Wanted: the tub of a robot vacuum's dust bin, holding at least 300 ml and lifted out upward for emptying, 100,000 a year. From the robot's centre on the floor (mm, z up, nose at -y), its well measures x ±91, y 2.9 to 85.8, and the deck is at z 25. A brush housing with its screws fills the space below z 41 ahead of y 51. Air and dirt come up through a 74 x 14.5 opening at y 24.5 to 39, whose foam seal stands at z 43.4 and should be squeezed by 1. A flap on a 2 x 90 pin closes that inlet from above. At the rear, a filter frame 96 wide, from z 30 up, drops in from above at x -74 to 22; its rear plate, which closes the bin's rear wall, widens upward by 3.2 degrees a side, to 100.4 at z 69.5; its flange, 101.2 wide, has its front face at y 80.2. The bin's lid sits at z 69.5 and hooks on at both ends. Users want to see how full it is.

Because the contents must show, the tub is moulded in smoked clear ABS with 1.5 mm walls. It opens upward, so the two halves of a mould form all of it but the seats in the flap's forks. The forks' lips close 0.22 mm a side over the seats, and inside a fixed core the prongs have no room to spring open. The two blades that form the seats must therefore travel with the ejectors for 14 mm, until the forks are out of the core; then the tub is pulled off them.

The outline is 174 x 82 mm. Ahead of y 51 the floor is at z 42.4, which squeezes the inlet's foam by 1 mm. Behind it a sump goes down to the deck. The two spaces hold about 346 and 92 ml, and about 380 ml remains after filter and inlet.

A rim round the inlet rises to z 53.4, so dirt lying on the floor does not run back out. Two forks beside it let the flap's pin snap in, and a stop at each end keeps the pin from wandering.

The rear wall has a notch for the filter frame. Its sides lean 3.2 degrees, so the frame goes in freely and closes up only at the end. Two guides hold the frame's flange. Small lugs on the end walls take the lid's hooks.

The part in build123d (millimetres):

```python
"""Dust bin."""

from math import radians, tan
from build123d import *

THIN_WALL = 1.5
DRAFT, DEEP_DRAFT, LEAST_DRAFT = 1, 0.6, 0.55
THIN_CORNER_R = 0.8
Z_SEAT = 25
THROAT = (-37, 37, 24.5, 39)
BIN = (-87, 87, 3, 85)
BIN_STEP_Y = 51
Z_BIN_STEP = 42.4
Z_BIN = 69.5
FILTER_X = (-74, 22)
FILTER_Z = (30, 67.5)
FILTER_Y = 85.05
BIN_FOOT_R, NOTCH_LEAN, NOTCH_GAP = 4, 3.2, 0.2  # the front edge of the bin's sump; the sides of its notch, and their gap to the filter frame
FILTER_FLANGE = 2.7, 4.9  # from the frame's rear face; its front bears on the bin's guides
Z_INLET_RIM = 53.4
FLAP_Y = 20.9
FLAP_T = 1.2
FLAP_X = 40.7
FLAP_PIN = (2, 90)
FLAP_AT = FLAP_Y, Z_INLET_RIM + FLAP_T
FAR = 200


def outline(*corners):
    """A polygon; a third number rounds that corner."""
    with BuildSketch() as sketch:
        Polygon(*[c[:2] for c in corners], align=None)
        for corner in corners:
            if len(corner) > 2 and corner[2] > 0:
                fillet(sketch.vertices().sort_by_distance((*corner[:2], 0))[0], corner[2])
    return sketch.sketch


def oblong(x0, x1, y0, y1, r=0, grow=0):
    x0, x1, y0, y1, r = x0 - grow, x1 + grow, y0 - grow, y1 + grow, max(r + grow, 0) if r else 0
    return outline((x0, y0, r), (x1, y0, r), (x1, y1, r), (x0, y1, r))


def discs(points, d):
    with BuildSketch() as sketch:
        with Locations(*points):
            Circle(d / 2)
    return sketch.sketch


def disc(r, at=(0, 0)):
    return discs([at], 2 * r)


def both_sides(sketch):
    with BuildSketch() as whole:
        add(sketch)
        mirror(about=Plane.YZ)
    return whole.sketch


def tapered(sketch, z0, z1, draft=DRAFT, plane=Plane.XY, r=0):
    """The sketch at z0, narrowing by its draft toward z1, where r rounds its edge."""
    way, solids = (1 if z1 > z0 else -1), []
    for face in sketch.faces():
        solid = Solid.extrude(Pos(0, 0, z0) * face, (0, 0, z1 - z0))
        if draft:
            sides = [f for f in solid.faces() if abs(f.normal_at().Z) < 0.5]
            solid = solid.draft(sides, Plane((0, 0, z0), z_dir=(0, 0, way)), draft)
        if r:
            solid = solid.fillet(r, solid.faces().sort_by(Axis((0, 0, 0), (0, 0, way)))[-1].edges())
        solids.append(plane.location * solid)
    return solids


def boss(sketch, z0, z1, draft=DRAFT, plane=Plane.XY, r=0):
    add(tapered(sketch, z0, z1, draft, plane, r))


def pocket(sketch, z0, z1, draft=DRAFT, plane=Plane.XY, r=0):
    add(tapered(sketch, z0, z1, draft, plane, r), mode=Mode.SUBTRACT)


def roots(builder, z, way=1):
    """The edges along which walls rise from a floor at z; with way -1, along which they hang from a ceiling."""
    faces = builder.faces()
    floors = {edge for face in faces.filter_by(Plane.XY) if abs(face.center().Z - z) < 1e-4 and face.normal_at().Z * way > 0 for edge in face.edges()}
    return ShapeList(edge for face in faces for edge in face.edges() if edge in floors and (face.center().Z - z) * way > 1e-4)


def pad(sketch, z0, z1, plane=Plane.XY, mode=Mode.ADD):
    extrude(plane.offset(z0) * sketch, amount=z1 - z0, dir=plane.z_dir, mode=mode)


def cut(sketch, z0, z1, plane=Plane.XY):
    pad(sketch, z0, z1, plane, Mode.SUBTRACT)


ACROSS = Plane.YZ  # sketches in (y, z), depth along +x
ALONG = Plane.XZ  # sketches in (x, z), depth along -y


def bin_body(wall):
    with BuildPart() as body:
        boss(oblong(*BIN, 4, -wall), Z_BIN, Z_SEAT + wall, DEEP_DRAFT)
        pocket(oblong(-FAR, FAR, -FAR, BIN_STEP_Y + wall), Z_SEAT, Z_BIN_STEP + wall, 3, r=THIN_CORNER_R + wall)
        foot = body.faces().sort_by(Axis.Z)[0]
        fillet(foot.edges().sort_by(Axis.Y)[0], BIN_FOOT_R - wall)
        fillet(body.faces().sort_by(Axis.Z)[0].edges().sort_by(Axis.Y)[-1], THIN_CORNER_R + THIN_WALL - wall)
    return body.part


def bin_notch(grow=0):
    """In (x, z): the opening for the filter in the bin's rear wall."""
    (x0, x1), flare = FILTER_X, (Z_BIN - FILTER_Z[0]) * tan(radians(NOTCH_LEAN))
    return outline((x0 - grow, FILTER_Z[0]), (x1 + grow, FILTER_Z[0]), (x1 + grow + flare, Z_BIN), (x0 - grow - flare, Z_BIN))


(x0, x1), front = FILTER_X, FILTER_Y - FILTER_FLANGE[1]
with BuildPart() as tub:
    add(bin_body(0))
    add(bin_body(THIN_WALL), mode=Mode.SUBTRACT)
    boss(oblong(*THROAT, 2, THIN_WALL + 0.2), Z_BIN_STEP + THIN_WALL, Z_INLET_RIM)
    fillet(roots(tub, Z_BIN_STEP + THIN_WALL).filter_by(lambda edge: abs(edge.center().X) < FLAP_X and edge.center().Y > FLAP_Y), THIN_CORNER_R)
    pocket(oblong(*THROAT, 2), Z_BIN_STEP, Z_INLET_RIM)
    # two forks that the flap's pin snaps into, and a stop at each of its ends
    (y, z), r, end = FLAP_AT, FLAP_PIN[0] / 2 + 0.02, FLAP_PIN[1] / 2 + 0.1
    boss(both_sides(oblong(FLAP_X + 0.2, FLAP_X + 2.2, y - 3, y + 3)), Z_BIN_STEP + THIN_WALL, z + 2.6, DEEP_DRAFT)
    boss(both_sides(oblong(end, end + 1.7, y - 1.5, y + 1.5)), Z_BIN_STEP + THIN_WALL, z + r, DEEP_DRAFT)
    mouth = both_sides(outline((0, -6), (0.45, -6), (0.55, 0), (r - 0.22, 0), (r - 0.22, 1.2), (r + 0.2, 2.6), (0, 2.6)))
    for side in (1, -1):
        cut(disc(r, FLAP_AT) + Pos(y, z) * mouth, side * FLAP_X, side * (FLAP_X + 2.5), ACROSS)
    # guides for the filter frame, its notch, and the lugs that the lid hooks under
    for x, side in ((x0, -1), (x1, 1)):
        guide = outline((x + side * 0.2, front - 1.9), (x + side * 4.9, front - 1.9), (x + side * 4.9, BIN[3] - 1.1), (x + side * 3, BIN[3] - 1.1), (x + side * 3, front), (x + side * 0.2, front))
        boss(guide, Z_SEAT + THIN_WALL, Z_BIN - 3, LEAST_DRAFT)
    cut(bin_notch(NOTCH_GAP), -FAR, 3.5 - BIN[3], ALONG)
    pad(both_sides(oblong(BIN[1] - 1, BIN[1] + 1.4, 36, 52)), Z_BIN - 2, Z_BIN)

result = tub.part
```
